- Guides one of six parallel rods that carry a sprung plate under a bag gripper.
- Rod: 15.94 mm across, hardened, sliding 72 mm.
- Support: an aluminium plate 9.53 mm thick with a reamed 22 mm hole. Nothing may stand above the plate's top, where a washer lands.
- The six bushes sit in three plates that are only screwed on, so the rods will not line up exactly. They must never jam.
- Spring: 23 mm outside and 19.8 inside, pushing up with at most 28 N. It needs a seat 46 mm below the plate's underside.
- A stop tube round the rod, 16.6 x 19 mm, strikes the same seat at the end of travel.
- Dust; little or no lubrication.
- 1,800 a year.

Six rods in plates that are only screwed on will be a few tenths of a millimetre out of place. A long, close bore would bind, so only the lowest 16 mm guides the rod, with a bore of 16.5 mm. That gives 0.56 mm of play. Above it the bore opens to 18.5 mm, so the rod can tilt by about 1.6° before it touches the upper end.

The body is 26 mm across and reaches 46 mm down. Its flat end seats the spring and takes the stop tube. A 22.04 mm spigot is pressed into the plate from below and ends flush with the top. The shoulder under the plate takes both the spring's push and the stop's blow, so neither can drive the bush out.

Phosphor bronze runs on hardened steel with little lubricant. Spigot, relief and land are turned in one chucking, which keeps them in line. A 5 µm nickel coat finishes the bush, with the bore plugged so that the land stays bronze.

The model, in CadQuery:

```python
"""Guide bush."""

import cadquery as cq

CROSS_THICK = 9.53
BUSH_D = 26
BUSH_SPIGOT = 22
BUSH_LENGTH = 46
BUSH_LAND, BUSH_RELIEF = (16.5, 16), 18.5  # a short, loose land lets six rods slide though their plates are only screwed on


def turned(profile):
    """A body of revolution from (radius, z)."""
    return cq.Workplane("XZ").polyline(profile).close().revolve(360, (0, 0), (0, 1))


def lathe_profile(outer, inner):
    """A closed section from the outer and the inner line, both from the lower end upward."""
    return [*outer, *inner[::-1]]


def guide_bush_lines():
    r, spigot, bore = BUSH_D / 2, BUSH_SPIGOT / 2 + 0.02, BUSH_LAND[0] / 2
    step = BUSH_LAND[1] - BUSH_LENGTH
    return ([(r - 0.5, -BUSH_LENGTH), (r, 0.5 - BUSH_LENGTH), (r, 0), (spigot, 0), (spigot, CROSS_THICK - 1), (spigot - 0.4, CROSS_THICK)],
            [(bore + 0.5, -BUSH_LENGTH), (bore, 0.5 - BUSH_LENGTH), (bore, step), (BUSH_RELIEF / 2, step), (BUSH_RELIEF / 2, CROSS_THICK)])


def make_guide_bush():
    return turned(lathe_profile(*guide_bush_lines()))


result = make_guide_bush()
```
